Inside a toy robot, this piece holds the left gearmotor down, carries the speaker and keeps fingers and grit in the wheel pod away from gears and electronics.

Datum: axle line at the robot's mid-plane; x forward, y outboard, z up.
- Gearmotor: 12 wide, top at z = 5; can y = 7 to 22, gearbox y = 22 to 31. The gearbox is open between plates at y = 22.8 to 26.
- Two 2 mm screws at x = ±9.6, y = 24.5, on bosses that end at z = 4.85.
- Base's ribs beside the motor: y = 13.8 to 15.2, and from y = 20.5 outward.
- Tyre: 28 across, y = 31.8 to 38.2.
- Pod's shell behind the tyre: inside at x = -14.3 where y = 40.2 and z = 5, leaning 2° forward as it rises and running rearward at 13° toward the mid-plane. Inside of the pod's outer side: y = 41.8 at the shelf's height.
- Grille flange: back at y = 40.3, centred at x = 2.4, 27.8 wide, arched top at z = 30.9.
- Speaker: 20 across, rim 2 thick, 4 deep. It plays out through the grille; its back must be closed off from its front.
- Loads: wheel lifts with 50 N at y = 35; finger on the grille, 50 N inward.
- 30,000 a year; two mould slides at most.

One moulding can do all three jobs, because the wall that screens the wheel is also the baffle that the speaker needs. ABS is stiff enough and moulds cheaply.

A plate 2.4 mm thick lies on the can and on all three gearbox plates. The wheel's load lifts the gearbox, so the screws stand right beside it. The bosses end 0.15 mm under the motor's top, so tightening bears on the motor. A key 0.6 mm deep drops between two gearbox plates and stops the motor sliding outward along the axle; cheeks guide the can.

From the plate rises an arch with 1.3 mm walls. It runs over the tyre and ends 0.1 mm from the grille's flange at its foot and 0.4 mm at its crown, where the mould's draft draws it back, so it backs the grille against a finger. A low shelf covers the part of the tyre that lies behind the arch.

The pod is not yet closed. Besides the slit at the flange, there is 0.15 mm under the arch's foot, 0.2 mm between the shelf and the shell behind it, and a hole of 2.5 by 1.7 mm between the shelf's outer edge and the pod's side, just rearward of the flange. Grit can get in, and the speaker's back is not closed off from its front. A bead of soft silicone must seal the arch's foot to the base and, once the grille is in, the arch's edge to the flange; soft foam glued along the shelf's edges must fill the hole and press on the shell.

The speaker is glued in a round seat, 20.2 mm across and 1.6 mm deep, behind a 17.2 mm mouth. That seat faces sideways and takes the mould's only slide.

CAD program (CadQuery, mm):

```python
"""Speaker clamp. The origin lies 1.2 mm ahead of the axle line and 3 mm above it; x forward, y outboard, z up."""

import math
import cadquery as cq

TRACK = 70
AXLE_X = -1.2
AXLE_Z = -3
RIB = 1.3
DRAFT = 0.7
CLEAR_D = 2.3
POD_X = 1.2
POD_FLARE = 13
GRILLE_HALF = 12.7
GRILLE_TOP = 26.7
GRILLE_Y = 45
GRILLE_DEPTH = 4.7
TYRE_W = 6.4
WELL_GAP = 0.8
WELL_Y = (TRACK - TYRE_W) / 2 - WELL_GAP
MOTOR_Y = WELL_Y
MOTOR_W = 12
MOTOR_H = 10
GEARBOX_L = 9
MOTOR_TOP = AXLE_Z + MOTOR_H / 2
CLAMP_T, CLAMP_X, CLAMP_Y, CLAMP_EAR = 2.4, 9.6, 24.5, 2.5
KEY_Y, KEY_T, KEY_H = 23, 1.6, 0.6  # the key that reaches in between the gearbox's plates
RAIL_Y = 14.5
ARCH_GROW, ARCH_Y, ARCH_EDGE, ARCH_LEAN = 1, WELL_Y - 0.1 - RIB, GRILLE_Y - GRILLE_DEPTH - 0.1, 0.6
SHELF_Z, SHELF_X = 8.2, -15.3  # behind the arch a shelf reaches over the tyre to the pod's wall
SPEAKER_D = 20
SPEAKER_MOUTH = 17.2
SPEAKER_SEAT = 1.6
SPEAKER_X, SPEAKER_Y, SPEAKER_Z = 0.6, ARCH_Y + 0.25, 15.8


def tan(degrees):
    return math.tan(math.radians(degrees))


def blade(x0, x1, y0, y1, root, tip):
    """A rib or a blade of steel, of this size at its tip and drafted toward its root."""
    grow = 2 * abs(tip - root) * tan(DRAFT)
    centre, length, width = ((x0 + x1) / 2, (y0 + y1) / 2), abs(x1 - x0), abs(y1 - y0)
    return (
        cq.Workplane("XY", origin=(*centre, root))
        .rect(length + grow, width + grow)
        .workplane(offset=tip - root)
        .rect(length, width)
        .loft(ruled=True)
    )


def arch(half, top, rise, bottom, lean=2):
    """An arch, `half` wide to each side at height 0, whose legs lean in as they rise."""
    slope, spring = tan(lean), top - rise
    foot, knee = (half - slope * bottom, bottom), (half - slope * spring, spring)
    # each side of the crown is a quarter circle, stretched and skewed to run on from the leg
    skew = cq.Matrix([
        [half - slope * top, -slope * rise, 0, slope * rise],
        [0, rise, 0, spring],
        [0, 0, 1, 0],
    ])
    crown = cq.Edge.makeCircle(1, angle1=0, angle2=90).transformGeometry(skew)
    leg = cq.Edge.makeLine(cq.Vector(*foot), cq.Vector(*knee))
    base = cq.Edge.makeLine(cq.Vector(-foot[0], bottom), cq.Vector(*foot))
    outline = cq.Wire.assembleEdges([base, leg, crown, crown.mirror("YZ"), leg.mirror("YZ")])
    return cq.Face.makeFromWires(outline).clean()


def upright(face, origin, depth):
    """An outline stood up at this origin and extruded outboard."""
    placed = face.moved(cq.Location(cq.Plane.named("XZ", origin)))
    return cq.Workplane(obj=cq.Solid.extrudeLinear(placed, cq.Vector(0, depth, 0)))


def outboard(y, z):
    """The space outboard of a leaning plane that passes through this y and z."""
    plane = cq.Plane(origin=(0, y, z), xDir=(1, 0, 0), normal=(0, 1, -tan(ARCH_LEAN)))
    return cq.Workplane(plane).rect(100, 100).extrude(50)


def arch_outline(inset=0):
    half = GRILLE_HALF + ARCH_GROW - inset
    return arch(half, GRILLE_TOP + ARCH_GROW - inset, half, MOTOR_TOP, 1)


def wheel_arch():
    """The outside of the left pod's arch and shelf, and the room under them."""
    depth, top = ARCH_EDGE - ARCH_Y, GRILLE_TOP + 3
    origin = (POD_X, ARCH_Y - 2, 0)
    plans = []
    for z, lean, rear in ((MOTOR_TOP, 0, SHELF_X), (top, (top - MOTOR_TOP) * tan(ARCH_LEAN), SHELF_X + 1)):
        corners = [(rear - depth * tan(POD_FLARE), ARCH_Y + lean), (20, ARCH_Y + lean), (20, ARCH_EDGE - lean), (rear, ARCH_EDGE - lean)]
        plans.append(cq.Wire.makePolygon([cq.Vector(x, y, z) for x, y in corners], close=True))
    skin = (
        upright(arch_outline(), origin, depth + 3)
        .union(blade(SHELF_X - 4, 0, ARCH_Y - 1, ARCH_EDGE + 1, MOTOR_TOP, SHELF_Z + RIB))
        .intersect(cq.Workplane(obj=cq.Solid.makeLoft(plans, True)))
    )
    room = (
        upright(arch_outline(RIB), origin, depth + 3)
        .union(blade(SHELF_X - 4, 0, ARCH_Y - 1, ARCH_EDGE + 1, MOTOR_TOP, SHELF_Z))
        .intersect(outboard(ARCH_Y + RIB, MOTOR_TOP))
    )
    return skin, room


def clamp_body():
    """The plate on the can and all three gearbox plates, and the wheel arch."""
    skin, room = wheel_arch()
    tail_end, ear, outer = RAIL_Y - 1.5, CLAMP_Y - CLAMP_EAR, ARCH_Y + RIB / 2
    half = [(MOTOR_W / 2 + 1.5, tail_end), (MOTOR_W / 2 + 1.5, ear), (CLAMP_X + CLAMP_EAR, ear), (CLAMP_X + CLAMP_EAR, outer)]
    clamp = (
        cq.Workplane("XY", origin=(AXLE_X, 0, MOTOR_TOP))
        .polyline(half + [(-x, y) for x, y in half[::-1]])
        .close()
        .extrude(CLAMP_T)
        .edges("|Z")
        .filter(lambda e: abs(e.Center().x - AXLE_X) > CLAMP_X and e.Center().y < CLAMP_Y)
        .fillet(CLAMP_EAR)
        .edges("|Z")
        .filter(lambda e: abs(e.Center().x - AXLE_X) < CLAMP_X - 1)
        .fillet(1)
        .pushPoints([(CLAMP_X, CLAMP_Y), (-CLAMP_X, CLAMP_Y)])
        .circle(CLEAR_D / 2)
        .cutThruAll()
        .union(skin.cut(room))
    )
    # cheeks beside the can, and a key between the gearbox's plates
    blades = [blade(s * (MOTOR_W / 2 + 0.2), s * (MOTOR_W / 2 + 1.35), RAIL_Y + 1.2, MOTOR_Y - GEARBOX_L - 2.2, 0.5, -5) for s in (1, -1)]
    blades.append(blade(-2, 2, KEY_Y, KEY_Y + KEY_T, 0.5, -KEY_H))
    for b in blades:
        clamp = clamp.union(b.translate((AXLE_X, 0, MOTOR_TOP)))
    return clamp


def speaker_seat(reach=SPEAKER_SEAT + 1):
    """The round seat for the speaker's rim, and the mouth through the arch's wall."""
    r, mouth = SPEAKER_D / 2 + 0.1, SPEAKER_MOUTH / 2
    return (
        cq.Workplane("XY", origin=(SPEAKER_X, SPEAKER_Y, SPEAKER_Z))
        .polyline([(0, -reach), (r + 0.1, -reach), (r + 0.1, -SPEAKER_SEAT - 0.3), (r, 0), (mouth, 0), (mouth - 0.05, 2), (0, 2)])
        .close()
        .revolve(360, (0, 0, 0), (0, 1, 0))
    )


def make_speaker_clamp():
    """The left motor's clamp. Its arch is the speaker's baffle: the cone's front plays through the pod and the grille, its back into the robot's shell."""
    r = SPEAKER_D / 2 + RIB
    outline = arch(r, r, r - 0.3, MOTOR_TOP - SPEAKER_Z, DRAFT)
    pad = (
        upright(outline, (SPEAKER_X, SPEAKER_Y + 0.4, SPEAKER_Z), -(SPEAKER_SEAT + 1))
        .intersect(outboard(SPEAKER_Y - SPEAKER_SEAT, SPEAKER_Z))
    )
    return clamp_body().union(pad).cut(speaker_seat())


result = make_speaker_clamp()
```
